- Needed: 4,000 a year, as roof, sides and front panel of a mains power supply that slides into a rack bay.
- Datum (mm): x centreline, y back of front panel, z underside of the tray inside.
- Tray: 172 wide, y 0.3 to 189.5, side flanges 14 high. M3 nuts each side at (y, z) (11, 8.5), (94.75, 8.5), (181, 27). Its rear wall, inner face y 188.5, takes earthing screws at x −48 and 64, z 34.
- Fan against that wall: x −11 to 27, up to z 40.
- Lamps, 3 across: x 60, z 10.4 and 15.5.
- Chassis: front space 202 wide, z −1.8 to 42.2; opening 177 wide; M3 threads at x ±93.3, z 20.2, for bought captive screws that clinch into 5.6 holes.
- The captive screws' knobs are pulled with 50 N.
- 1.2 l/s of air enters by the sides, through holes under 5.

The pull runs from the knobs into the front panel, so I fold the panel down from the roof and avoid a joint there. The fold is 172.4 wide. With only 40 mm at each end working, 50 N at a 21 mm lever gives 55 MPa.

The sheet is galvanised steel DX51D, 1.2 mm, punched and folded. Side screws must be flush to pass the opening; a countersink 0.7 deep leaves 0.5 under the head. The body is 175 wide, 1 mm clear a side.

The panel is 200 × 43.6 with R5 corners. In the flat blank its ears lie in front of the sides, so the sides step back 2.3 mm over their top 16 mm.

Each side has 40 holes of 4.5, all above the tray's flanges; air passes them at about 0.9 m/s. A lip 13 high at the rear takes two clinched nuts for the earthing screws. It is parted by 42 mm to let the 38 mm fan through.

CAD program (FreeCAD, mm):

```python
"""Cover."""

import FreeCAD as App
import Part
from FreeCAD import Vector
from math import sqrt

FACE_W, FACE_H, FACE_R = 200, 43.6, 5
BODY_W, BODY_D = 175, 189.5
BODY_H = 42  # level with the top of the faceplate; it slides on the floor of an open EIA-310 1U shelf
SHEET = 1.0
COVER_T = 1.2
CORNER_GAP = 0.3
RELIEF = 0.5
COVER_CORNER = 2 * COVER_T + RELIEF
SLOT = 1.3  # width of the reliefs at the ends of the cover's folds
FOLD_W = BODY_W - 2 * SLOT
EAR_Z = 16
EAR_H = 22
SKIRT_Z, STEP_H, STEP_Y = 1, 16, 2.3  # the cover's sides: their lower edge, and the step where the faceplate's ears lie in the blank
M3_CLEAR = 3.6
CLINCH_D = 4.2
NUT_INSET = 8.5
SMALL_HEAD_D = 5
FLANGE_SCREWS, EAR_SCREW_Z = [(11, NUT_INSET), (BODY_D / 2, NUT_INSET)], EAR_Z + EAR_H / 2  # y and z
SIDE_SCREWS = [*FLANGE_SCREWS, (BODY_D - NUT_INSET, EAR_SCREW_Z)]
LIP_W, LIP_H, LIP_GAP, LIP_REAR = BODY_W - 2 * (COVER_CORNER + SLOT), 13, 42, BODY_D - SHEET
BOND_XS, BOND_Z = (-48, 64), 34
VENT_D, VENT_PITCH, VENT_Y, VENT_Z, VENT_COLUMNS, VENT_ROWS = 4.5, 5.6, 18, 19, 10, 4
VENT_ROW = VENT_PITCH * sqrt(3) / 2
VENTS = [(VENT_Y + VENT_PITCH * (i + j % 2 / 2), VENT_Z + VENT_ROW * j) for i in range(VENT_COLUMNS) for j in range(VENT_ROWS)]
THUMB_X = 93.3
THUMB_Z = BODY_H - FACE_H / 2
FERRULE_HOLE = 5.6
LIP_NUTS = [(x, BOND_Z) for x in BOND_XS]
FAN_X = 8
LIP_SPANS = [(-LIP_W / 2, FAN_X - LIP_GAP / 2), (FAN_X + LIP_GAP / 2, LIP_W / 2)]
BOARD_T = 1.6
STANDOFF_H = 6
BOARD_TOP = STANDOFF_H + BOARD_T
LED_X = 60
LED_HOLE = 3.8
LED_HEIGHTS = (2.8, 7.9)


def fold(placement, height):
    """Section of a flange that hangs from the cover's roof, which runs toward +x; the origin is where their outer faces meet."""
    bend = 2 * COVER_T
    outer_mid = Vector(bend - bend * sqrt(0.5), -bend + bend * sqrt(0.5), 0)
    inner_mid = Vector(bend - COVER_T * sqrt(0.5), -bend + COVER_T * sqrt(0.5), 0)
    points = [
        Vector(COVER_CORNER, 0, 0),
        Vector(bend, 0, 0),
        Vector(0, -bend, 0),
        Vector(0, -height, 0),
        Vector(COVER_T, -height, 0),
        Vector(COVER_T, -bend, 0),
        Vector(bend, -COVER_T, 0),
        Vector(COVER_CORNER, -COVER_T, 0),
    ]
    curves = [
        Part.LineSegment(points[0], points[1]),
        Part.Arc(points[1], outer_mid, points[2]),
        Part.LineSegment(points[2], points[3]),
        Part.LineSegment(points[3], points[4]),
        Part.LineSegment(points[4], points[5]),
        Part.Arc(points[5], inner_mid, points[6]),
        Part.LineSegment(points[6], points[7]),
        Part.LineSegment(points[7], points[0]),
    ]
    section = Part.Face(Part.Wire([curve.toShape() for curve in curves]))
    section.Placement = placement
    return section


def arch(inset):
    """Block under the cover's outer faces, inset from its roof and sides, with its upper edges rounded."""
    block = Part.makeBox(
        BODY_W - 2 * inset,
        BODY_D - CORNER_GAP,
        BODY_H - SKIRT_Z - inset,
        Vector(-BODY_W / 2 + inset, CORNER_GAP, SKIRT_Z),
    )
    edges = [
        e
        for e in block.Edges
        if all(v.Z > BODY_H - inset - 0.01 for v in e.Vertexes)
        and abs(e.Vertexes[0].Y - e.Vertexes[1].Y) > 1
    ]
    return block.makeFillet(2 * COVER_T - inset, edges)


# roof and sides
cover = arch(0).cut(arch(COVER_T))

# the roof ends at its folds, but for a tongue over the fan
tongue_w = LIP_GAP - 2 * SLOT
tongue = Part.makeBox(
    tongue_w,
    COVER_CORNER,
    STEP_H,
    Vector(FAN_X - tongue_w / 2, LIP_REAR - CORNER_GAP - COVER_CORNER, BODY_H - STEP_H),
)
rear = Part.makeBox(
    LIP_W + 2 * SLOT,
    2 * COVER_CORNER,
    STEP_H,
    Vector(-LIP_W / 2 - SLOT, LIP_REAR - COVER_CORNER, BODY_H - STEP_H),
).cut(tongue)
front = Part.makeBox(BODY_W, 2 * COVER_T, STEP_H, Vector(-BODY_W / 2, -COVER_T, BODY_H - STEP_H))
cover = cover.cut(rear).cut(front)

# faceplate
faceplate = Part.makeBox(FACE_W, COVER_T, FACE_H, Vector(-FACE_W / 2, -COVER_T, THUMB_Z - FACE_H / 2))
faceplate = faceplate.makeFillet(FACE_R, [e for e in faceplate.Edges if e.Length < 2 * COVER_T])
holes = [(x, THUMB_Z, FERRULE_HOLE) for x in (-THUMB_X, THUMB_X)]
holes += [(LED_X, BOARD_TOP + h, LED_HOLE) for h in LED_HEIGHTS]
for x, z, diameter in holes:
    faceplate = faceplate.cut(
        Part.makeCylinder(diameter / 2, 3 * COVER_T, Vector(x, -2 * COVER_T, z), Vector(0, 1, 0))
    )
faceplate = faceplate.cut(
    Part.makeBox(
        BODY_W,
        4 * COVER_T,
        2 * COVER_CORNER,
        Vector(-BODY_W / 2, -2 * COVER_T, BODY_H - COVER_CORNER),
    )
)

# its fold
rotation = App.Rotation(Vector(0, 1, 0), Vector(0, 0, 1), Vector(1, 0, 0), "ZXY")
placement = App.Placement(Vector(-FOLD_W / 2, -COVER_T, BODY_H), rotation)
face_fold = fold(placement, COVER_CORNER).extrude(Vector(FOLD_W, 0, 0))
cover = cover.fuse(faceplate.fuse(face_fold))

# the sides step back from its ears
for side in (-1, 1):
    step = Part.makeBox(
        2 * COVER_CORNER,
        SLOT,
        STEP_H,
        Vector(side * BODY_W / 2 - COVER_CORNER, STEP_Y - SLOT, BODY_H - STEP_H),
    )
    cover = cover.cut(step)

# the lip, parted for the fan
rotation = App.Rotation(Vector(0, -1, 0), Vector(0, 0, 1), Vector(-1, 0, 0), "ZXY")
for left, right in LIP_SPANS:
    placement = App.Placement(Vector(right, LIP_REAR, BODY_H), rotation)
    cover = cover.fuse(fold(placement, LIP_H).extrude(Vector(left - right, 0, 0)))

vents = [
    Part.makeCylinder(VENT_D / 2, 2 * BODY_W, Vector(-BODY_W, y, z), Vector(1, 0, 0))
    for y, z in VENTS
]
cover = cover.cut(vents)

for side in (-1, 1):
    inward = Vector(-side, 0, 0)
    for y, z in SIDE_SCREWS:
        point = Vector(side * BODY_W / 2, y, z)
        hole = Part.makeCylinder(M3_CLEAR / 2, COVER_T, point, inward)
        countersink = Part.makeCone(SMALL_HEAD_D / 2, SMALL_HEAD_D / 2 - COVER_T, COVER_T, point, inward)
        cover = cover.cut(hole).cut(countersink)

for x, z in LIP_NUTS:
    cover = cover.cut(
        Part.makeCylinder(CLINCH_D / 2, COVER_T, Vector(x, LIP_REAR - COVER_T, z), Vector(0, 1, 0))
    )

result = cover.removeSplitter()
Part.show(result)
```
